Main housing of a pocket pH meter, IP57, used at 0 to 50 °C. 30,000 a year. Heights in mm from its lower seam; the display faces front.
- Outline: 31.6 × 24.6 at 0, 39 × 24.6 at 91.
- Top: an oval plug, 35.2 × 20.8, enters 4 deep with a 1.5 cord seal.
- Bottom: a cap with a 28.6 × 21.6 mouth overlaps by 7 and pulls off at 5 to 20 N.
- Chassis, from above: ears 31 × 1.6 at 45 to 54, 2.7 behind centre; foot at −5, with 2 mm screws 2.7 before and behind centre.
- Electrode: flange at −16, 12 mm plug, tabs 4 (front) and 2.5 (rear) wide, 4.5 high.
- Collar: M17 × 1.5, its 17.2 bore closing on a 15 × 1.2 O-ring.
- Two contacts, 4.4 × 0.6, 3 either side of centre, reach down to −9.1.
- Front: pane 24.4 × 20 × 1 at 71.5; key flange 12 × 0.85 and 7.8 plunger at 40.7; film laps both.

Two half shells would need a gasket down both sides, so the housing is a one-piece injection-moulded ABS sleeve, open at the top for the chassis. The long core needs 0.6° of draft, which thickens the wall from 1.8 mm at the mouth to 1.8 + 89 × tan 0.6° = 2.7 mm near the foot.

Two pairs of rails guide the chassis ears. The 2 mm floor has screw holes, and slots that widen upwards to gather the contacts.

The lower spigot carries two beads that bite 0.24 mm into the cap. Below it, the neck has slots 4.2 and 2.7 mm wide, so the electrode enters only one way round. They cut right through the neck's wall, so the O-ring groove lies 1.5 mm above them. Its 15.3 mm root leaves 0.95 mm for the 1.2 mm cord, a 21% squeeze.

Window and key sit in rebates with gluing lands 1.15 and 2 mm wide. Raised beads border the film.

The part in build123d (millimetres):

```python
"""Body."""

from functools import cache
from math import radians, sqrt, tan
from build123d import *

CAP_H = 70
BODY_H = 91
SEAM_W, WIDTH, DEPTH = 31.6, 39, 24.6
CAP_ROWS = [(0, 21), (10, 21.6), (21, 22.5), (32, 24), (42, 26.2), (53, 28.7), (63, 30.8), (CAP_H, SEAM_W)]
BODY_ROWS = [(0, SEAM_W), (11, 32.5), (25, 33.9), (42, 36), (60, 37.8), (75, 38.6), (BODY_H, WIDTH)]
SEAM_BREAK = 0.15
CROWN_R, SIDE_R, CORNER_R = 110, 30, 7  # arcs of the cross-section
CAP_LEAN, DRAFT = 1.5, 0.6  # degrees: the cap's front and back, and the cores
WALL, BODY_WALL, CAP_WALL, FLOOR, INSIDE_R, LEAD_IN, PLAY = 1.6, 1.8, 1.5, 2, 0.6, 0.4, 0.1
BAND_W = 10
BEAD_W = 1
BEAD_H = 0.35
BEAD_R = 0.35
BEZEL = [(BAND_W / 2, 57.3), (13, 59.4), (13.7, 83.2), (BAND_W / 2, 83.2)]
BEZEL_R, BEZEL_NECK_R = 2.7, 1.2
WINDOW_W, WINDOW_H, WINDOW_R, WINDOW_Z = 22, 17.6, 1, 71.5
KEY_ROUND_D = 13.8
KEY_Z = 40.7
RECESS = 0.2
CUT_PLAY = 0.15
PANE_T, PANE_LAP = 1, 1.2
KEY_HOLE = 8.2
KEY_FLANGE_D = 12
KEY_FLANGE_T = 0.85
SPIGOT_H = 7
SNAP_R, SNAP_ARC, SNAP_BITE, SNAP_Z = 2, 50, 0.24, 4.2  # two beads, 0.26 over the cap's mouth together
CELL_Y = 2.7
RAIL_X = 14.4
RAIL_Z = 54
RAIL_L = 45
RAIL_T = 1
FLOOR_SLOT = (6, 2.2)
CLEAR_D = 2.3
THREAD_D = 17
NECK_H = 9
GLAND = 0.95
GROOVE_W = 1.6
SEAL_Z = 1.9
SHELL_D = 12
FLANGE_D = 15.2
TABS = [(-1, 4), (1, 2.5)]
TAB_H = 4.5
PIN_X = 3
SLOPE, LEAN = tan(radians(DRAFT)), tan(radians(CAP_LEAN))
SEAT = DEPTH / 2 - RECESS
BEAD_SAG = (BAND_W + BEAD_W) ** 2 / (8 * CROWN_R)
FOOT_Z = FLOOR - SPIGOT_H
KEY_SEAT = -KEY_FLANGE_T - KEY_FLANGE_D**2 / (8 * CROWN_R)
SNAP_Y = DEPTH / 2 - SNAP_Z * LEAN - CAP_WALL + SNAP_BITE
UP = (Align.CENTER, Align.CENTER, Align.MIN)
FROM_BASE = (Align.CENTER, Align.MIN)
FACE = Pos(0, -SEAT, 0) * Rot(90, 0, 0)


def cap_depth(z):
    return DEPTH - 2 * (CAP_H - z) * LEAN


def section(width, depth=DEPTH, inset=0):
    """The housing's cross-section: crowned front and back, bowed sides, round corners."""
    crown, side, x, y = CROWN_R - inset, SIDE_R - inset, 0, 0
    for _ in range(12):
        x = width / 2 - SIDE_R + sqrt(side**2 - y**2)
        y = depth / 2 - CROWN_R + sqrt(crown**2 - x**2)
    corners = [(x, y), (x, -y), (-x, -y), (-x, y), (x, y)]
    with BuildSketch() as oval:
        with BuildLine():
            for start, end, radius in zip(corners, corners[1:], [side, crown] * 2):
                RadiusArc(start, end, radius)
        make_face()
        fillet(oval.vertices(), CORNER_R - inset)
    return oval.sketch


def lofted(rows):
    """A solid through sections (z, width, depth, inset)."""
    with BuildPart() as form:
        for z, *sizes in rows:
            with BuildSketch(Plane.XY.offset(z)):
                add(section(*sizes))
        loft()
    return form.part


def turned(*profile):
    """A solid of revolution through points (r, z)."""
    with BuildPart() as form:
        with BuildSketch(Plane.XZ):
            Polygon(*profile, align=None)
        revolve(axis=Axis.Z)
    return form.part


def snap_beads(reach):
    """Two lens-shaped beads whose crests lie so far before and behind the middle."""
    with BuildPart() as beads:
        with BuildSketch(Plane.XZ.rotated((0, 0, 90 - SNAP_ARC / 2))):
            with Locations((reach - SNAP_R, 0)):
                Circle(SNAP_R)
            with Locations((reach, 0)):
                Rectangle(1, 2 * SNAP_R, mode=Mode.INTERSECT)
        revolve(axis=Axis.Z, revolution_arc=SNAP_ARC)
        mirror(about=Plane.XZ)
    return beads.part


def crowned(outline, low, high):
    """The layer inside an outline between two heights over the film's curved seat."""
    with BuildPart() as layer:
        with BuildSketch(Plane.XZ), Locations((0, RECESS - CROWN_R)):
            Circle(CROWN_R - RECESS + high)
            Circle(CROWN_R - RECESS + low, mode=Mode.SUBTRACT)
        extrude(amount=2 * BODY_H, both=True)
        extrude(outline, amount=5, both=True, mode=Mode.INTERSECT)
    return layer.part


def panel_outline(grow=0):
    with BuildSketch() as outline:
        half = [(BAND_W / 2, 0), *BEZEL, (BAND_W / 2, BODY_H)]
        Polygon(*half, *[(-x, y) for x, y in reversed(half)], align=None)
        with Locations((0, KEY_Z)):
            Circle(KEY_ROUND_D / 2)
        fillet([v for v in outline.vertices() if abs(v.X) > WINDOW_W / 2], BEZEL_R)
        fillet([v for v in outline.vertices() if abs(v.X) < BAND_W / 2 + 0.1 and 1 < v.Y < BODY_H - 1], BEZEL_NECK_R)
        if grow:
            offset(amount=grow)
            Rectangle(WIDTH, BODY_H, align=FROM_BASE, mode=Mode.INTERSECT)
    return outline.sketch


def window_outline(grow=0):
    with BuildSketch() as outline, Locations((0, WINDOW_Z)):
        RectangleRounded(WINDOW_W + 2 * grow, WINDOW_H + 2 * grow, WINDOW_R + grow)
    return outline.sketch


@cache
def body_room():
    """The inside of the body, with the two pairs of rails that run out into the taper."""
    with BuildPart() as room:
        add(lofted([(z, w, DEPTH, BODY_WALL + (BODY_H - z) * SLOPE) for z, w in BODY_ROWS]))
        split(bisect_by=Plane.XY.offset(FLOOR))
        add(lofted([(z, w, cap_depth(CAP_H + z), CAP_WALL + PLAY + WALL) for z, w in ((FOOT_Z, CAP_ROWS[-2][1]), (FLOOR, SEAM_W))]))
        fillet(room.faces().sort_by(Axis.Z)[0].edges(), INSIDE_R)
        with BuildSketch(Plane.XY.offset(RAIL_Z)), Locations((0, CELL_Y)), GridLocations(2 * RAIL_X + 4, WALL + RAIL_T + 3 * PLAY, 2, 2):
            Rectangle(4, RAIL_T)
        extrude(amount=-RAIL_L, taper=-DRAFT, mode=Mode.SUBTRACT)
    return room.part


def neck_bore():
    radius, end = SHELL_D / 2 + PLAY, -SPIGOT_H - NECK_H
    return turned((0, -SPIGOT_H), (0, end), (radius, end), (radius - NECK_H * SLOPE, -SPIGOT_H))


neck_end, seal_z = -SPIGOT_H - NECK_H, -SPIGOT_H - SEAL_Z
root = THREAD_D / 2 + PLAY - GLAND
with BuildPart() as bead:
    add(crowned(panel_outline(BEAD_W), -0.6, RECESS + BEAD_H + BEAD_SAG))
    add(crowned(panel_outline(), -1, 1), mode=Mode.SUBTRACT)
    tops = [f for f in bead.faces() if f.normal_at().Z > 0.9]
    fillet([e for f in tops for e in f.edges() if 1 < e.center().Y < BODY_H - 1], BEAD_R)
with BuildPart() as body:
    add(lofted([(z, w) for z, w in BODY_ROWS]))
    chamfer(body.faces().filter_by(Axis.Z).edges(), SEAM_BREAK)
    # spigot and snap beads for the electrode cap
    add(lofted([(z - CAP_H, w, cap_depth(z), CAP_WALL + PLAY) for z, w in CAP_ROWS[-2:]]))
    chamfer(body.faces().sort_by(Axis.Z)[0].edges(), LEAD_IN)
    with BuildSketch(Plane.YZ), Locations((0, -SPIGOT_H)):
        Polygon((-DEPTH, DEPTH * SLOPE), (0, -1), (DEPTH, DEPTH * SLOPE), (0, 0.01), align=None)
    extrude(amount=WIDTH, both=True, mode=Mode.SUBTRACT)
    with Locations((0, 0, -SNAP_Z)):
        add(snap_beads(SNAP_Y))
    # threaded neck with its O-ring groove and polarising slots
    add(turned((0, FOOT_Z), (0, neck_end), (THREAD_D / 2 - 0.8, neck_end), (THREAD_D / 2, neck_end + 0.8),
               (THREAD_D / 2, seal_z - GROOVE_W / 2), (root, seal_z - GROOVE_W / 2), (root, seal_z + GROOVE_W / 2),
               (THREAD_D / 2, seal_z + GROOVE_W / 2), (THREAD_D / 2, FOOT_Z)))
    add(neck_bore(), mode=Mode.SUBTRACT)
    for side, width in TABS:
        with Locations((0, side * FLANGE_D / 2, neck_end)):
            Box(width + 2 * PLAY, 5, TAB_H + 0.3, align=UP, mode=Mode.SUBTRACT)
    add(body_room(), mode=Mode.SUBTRACT)
    # lead-in for the battery cap's seal
    chamfer(body.faces().sort_by(Axis.Z)[-1].inner_wires()[0].edges(), LEAD_IN)
    # funnelled slots in the floor for the sockets, and holes for the carrier's screws
    with BuildSketch(Plane.XY.offset(-SPIGOT_H)), GridLocations(2 * PIN_X, 0, 2, 1):
        SlotOverall(*FLOOR_SLOT, rotation=90)
    extrude(amount=FLOOR, taper=-8, mode=Mode.SUBTRACT)
    with Locations((0, 0, FOOT_Z)), GridLocations(0, 2 * CELL_Y, 1, 2):
        Hole(CLEAR_D / 2, FLOOR)
    # bead, panel seat, and rebated openings for window and key
    with Locations(FACE):
        add(bead.part)
        add(crowned(panel_outline(), 0, 1), mode=Mode.SUBTRACT)
        add(crowned(window_outline(PANE_LAP + CUT_PLAY), -PANE_T, 1), mode=Mode.SUBTRACT)
        add(crowned(window_outline(0.2), -2.5, 1), mode=Mode.SUBTRACT)
        with Locations((0, KEY_Z)):
            Cylinder(KEY_HOLE / 2, 6, mode=Mode.SUBTRACT)
        with Locations((0, KEY_Z, KEY_SEAT)):
            Cylinder(KEY_FLANGE_D / 2 + PLAY, BODY_WALL, align=UP, mode=Mode.SUBTRACT)

result = body.part
```
